A sonar stands on an arm off the end of a subsea trencher. The arm is square steel tube, 90 mm outside with a 6 mm wall, and must come apart at its middle so that the outer half can be built and replaced separately. Design the piece that goes square on each cut end; the two meet face to face, centred on the tube. The outer half weighs about 20 kg with its sonar and lamp, and puts 110 Nm on the joint when the ship heaves at launch. Seawater is all round it, and two are made a year.

At 110 Nm the load is small: over a 124 mm bolt spacing with two bolts in tension it is about 440 N a bolt. Room for tools sets the size instead.

Four holes for M12 bolts lie at 62 mm from both centre lines, diagonally off the tube's corners. That leaves about 29 mm from a bolt's axis to the tube's rounded corner, so a socket fits past the weld. A 165 mm square leaves 20.5 mm from each hole's centre to the edge.

It is 12 mm S355, cut by laser with its holes, and welds to the steel tube. The holes are 13.5 mm, and their play lets the two halves be lined up. There is no hole in the middle, so the plate also closes the end of the tube. The pattern is symmetrical, and one drawing serves both halves.

The model, in build123d:

```python
"""Bar flange."""

from build123d import *

THIN_T = 12
BAR_FLANGE_W = 165
BAR_FLANGE_BOLTS = [(x, y) for x in (-62, 62) for y in (-62, 62)]


def holes(spots, d):
    with Locations(*spots):
        Circle(d / 2, mode=Mode.SUBTRACT)


w = BAR_FLANGE_W
h = BAR_FLANGE_W
t = THIN_T
corner = 15
spots = BAR_FLANGE_BOLTS
hole = 13.5

with BuildPart() as p:
    with BuildSketch(Plane.XZ):
        RectangleRounded(w, h, corner)
        if spots:
            holes(spots, hole)
    extrude(amount=t / 2, both=True)

result = p.part
```
